- Seals a screwed cover on a robot arm's hub against splash water (IP54).
- It lies on a flat, machined ledge, between an opening of 72 mm and a recess wall of 78 mm diameter.
- The cover's rim stands on the same ledge; inside the rim, 75.4 mm in diameter is free.
- The cover's pressing face stops 1 mm above the ledge.
- Three M3 screws draw the plastic cover down, so the gasket must not need much force.
- The cover comes off at each joint repair and goes back on the same gasket.
- Two per arm, 300 a year.

With the height fixed at 1 mm by the cover's rim, the free thickness sets the pressure. Foam 1.5 mm thick is squeezed by a third: enough to close on painted and printed faces, and soft enough for three small screws and a plastic cover. Solid rubber squeezed as far would lift the cover between its screws.

The ring runs from 72 to 75.2 mm in diameter. It uses the whole ledge inside the rim and keeps 0.1 mm clear of it, so that no foam is caught under the rim and holds the cover up.

Laser cutting from sheet suits a flat ring only 1.6 mm wide and needs no die.

The part in CadQuery (millimetres):

```python
"""Rear cap gasket."""

import cadquery as cq

GASKET_T = 1.5
LEDGE_W = 3
COVER_GAP = 0.4
COVER_RIM = 0.9

GASKET_EDGES = -COVER_GAP - COVER_RIM - 0.1, -LEDGE_W  # from the recess's wall
radius = 39

gasket = (
    cq.Workplane("XY")
    .circle(radius + GASKET_EDGES[0])
    .circle(radius + GASKET_EDGES[1])
    .extrude(GASKET_T)
)

result = gasket
```
